A prosthetic knee's frame has a 22 x 18 mm window in the back of its calf, 134 to 152 mm below the knee axis, and a 1.2 mm clamping slit that runs from the window down to the frame's lower end at 256. This cover closes the window and the top of the slit against dirt and view; the lowest 73 mm of the slit stay open. Measured down from the knee axis, the recess for it starts at 127.7 mm, where it is 31.6 mm wide, is about 30 wide at 163, and closes to a rounded point near 183. It is 1.2 mm deep and follows the frame's curved back, which lies 69 mm behind the axis at 135 down, 64 at 160 and 57 at 182. The cover carries no load but meets rain, sunlight and knocks from -5 to 45 °C, must come off for service, and is needed 1,500 times a year.

The cover only has to fill a shallow curved recess and survive outdoors. ASA stands sunlight, and injection moulding repeats the double curve at 1,500 a year.

Both faces follow the frame's own surface. The cover is 1.6 mm thick, measured front to back, and lies 0.1 mm off the recess floor, so its face stands 0.5 mm proud of the frame. The edge has 0.3 mm of room all round. The straight top edge is set back a further 0.4 mm: the gate goes there, and its vestige stays clear of the recess wall.

Two shallow fields, 0.3 and 0.6 mm deep, shape the outer face and leave at least 1.0 mm of wall front to back, which is 0.96 mm square to the sloping surface. There are no screw holes or snaps. A soft sealant holds the cover and lets a technician prise it off.

The part in CadQuery (millimetres):

```python
"""Rear cover."""

import math
import cadquery as cq

SIDES = (-1, 1)
GATE_ROOM = 0.4  # where a moulding lies in a pocket, its gated edge stands back so far, to keep the vestige off the wall
FRAME_ROWS = [  # z, rear x, front x, half width, fullness, x of the side crease, depth of the scoop ahead of it
    (-256, -24, 21, 20.5, 2.1, -2, 0), (-247, -32.5, 23, 22, 2.2, -3, 0), (-225, -37, 25, 23, 2.3, -7, 0), (-205, -45, 29, 25, 2.3, -12, 0.3),
    (-182, -57, 35, 29, 2.4, -19, 1), (-160, -64, 41, 33, 2.5, -25, 1.8), (-135, -69, 45, 35, 2.6, -27, 2.2), (-115, -71, 47, 36, 2.7, -21, 2.2),
    (-92, -68, 48, 36, 2.8, -5, 1.6), (-70, -55, 47, 36, 2.8, 10, 0), (-40, -38, 44, 36, 2.9, 12, 0), (0, -38, 38, 36, 3.2, 12, 0), (22, -40, 35, 36, 3.2, 12, 0)]
FRAME_END = FRAME_ROWS[0][0]
FRAME_TOP = 18
SCOOP_BAND = 9
CAST_DRAFT = 2.5
COVER = [(-15.5, -128, 4), (-14.5, -167, 9), (0, -184, 3), (14.5, -167, 9), (15.5, -128, 4)]
COVER_FIELDS = [([(-10.5, -135, 3), (-10, -160, 8), (0, -171, 4), (10, -160, 8), (10.5, -135, 3)], 0.3), ([(-6.5, -142, 1), (-6.5, -155, 1), (6.5, -155, 1), (6.5, -142, 1)], 0.6)]
COVER_SUNK, COVER_T = 1.2, 1.6


def outline(corners):
    sketch = cq.Sketch().polygon([c[:2] for c in corners + corners[:1]])
    for u, v, radius in corners:
        sketch = sketch.reset().vertices(cq.selectors.NearestToPointSelector((u, v, 0))).fillet(radius)
    return sketch.reset()


def spaced(a, b, steps):
    return [a + (b - a) * k / steps for k in range(steps + 1)]


def row_at(rows, z):
    """The sizes at z, on curves through the rows that never overshoot them."""
    k = min(max(sum(r[0] <= z for r in rows) - 1, 0), len(rows) - 2)
    rate = lambda i: [(b - a) / (rows[i + 1][0] - rows[i][0]) for a, b in zip(rows[i], rows[i + 1])]
    slope = lambda i: [2 * p * q / (p + q) if p * q > 0 else 0 for p, q in zip(rate(max(i - 1, 0)), rate(min(i, len(rows) - 2)))]
    h = rows[k + 1][0] - rows[k][0]
    t = (z - rows[k][0]) / h
    return [(1 + 2 * t) * (1 - t) ** 2 * a + t * (1 - t) ** 2 * h * p + t * t * (3 - 2 * t) * b + t * t * (t - 1) * h * q for a, b, p, q in zip(rows[k], rows[k + 1], slope(k), slope(k + 1))][1:]


def oval(x0, x1, y0, y1, fullness, turn):
    """A point on an oval between these limits; fullness 2 is an ellipse, 5 nearly a box."""
    c, s = math.cos(turn), math.sin(turn)
    r = (abs(c) ** fullness + abs(s) ** fullness) ** (-1 / fullness)
    return (x0 + x1) / 2 + (x1 - x0) / 2 * r * c, (y0 + y1) / 2 + (y1 - y0) / 2 * r * s


def frame_section(z):
    rear, front, half, fullness, crease, scoop = row_at(FRAME_ROWS, z)

    def turn(x):
        c = (2 * x - rear - front) / (front - rear)
        return math.atan2((1 - abs(c) ** fullness) ** (1 / fullness), c)

    def point(t, sunk):
        lean = abs(oval(rear, front, -half, half, fullness, t)[1]) * math.tan(math.radians(CAST_DRAFT))
        return cq.Vector(*oval(rear + lean, front - lean, sunk - half, half - sunk, fullness, t), z)

    a, b, edges = turn(crease + SCOOP_BAND), turn(crease), []
    for side in SIDES:
        for t0, t1, d0, d1, count in ((0, a, scoop, scoop, 8), (a, b, scoop, 0, 3), (b, math.pi, 0, 0, 8)):
            at = lambda k: point(side * (t0 + (t1 - t0) * k / count), d0 + (d1 - d0) * k / count)
            ends = [(at(0.01) - at(0)) * 100, (at(count) - at(count - 0.01)) * 100]
            edges.append(cq.Edge.makeSpline([at(k) for k in range(count + 1)], ends, parameters=list(range(count + 1)), scale=False))
    return cq.Wire.assembleEdges(edges)


def behind_calf(corners):
    return cq.Workplane("YZ", origin=(-45, 0, 0)).placeSketch(outline(corners)).extrude(-40)


frame_skin = cq.Workplane(obj=cq.Solid.makeLoft([frame_section(z) for z in spaced(FRAME_END, FRAME_TOP + 3, 34)]))


def cover_face():
    """All that lies ahead of the rear cover's outer face, within its outline."""
    face = COVER_SUNK - 0.1 - COVER_T
    above = cq.Workplane("XY", origin=(-65, 0, COVER[0][1] - GATE_ROOM)).rect(60, 60).extrude(10)
    solid = behind_calf(COVER).cut(above).intersect(frame_skin.translate((face, 0, 0)))
    for corners, sunk in COVER_FIELDS:
        solid = solid.cut(behind_calf(corners).cut(frame_skin.translate((face + sunk, 0, 0))))
    return solid


def cover_back():
    return frame_skin.translate((COVER_SUNK - 0.1, 0, 0))


result = cover_face().cut(cover_back())
```
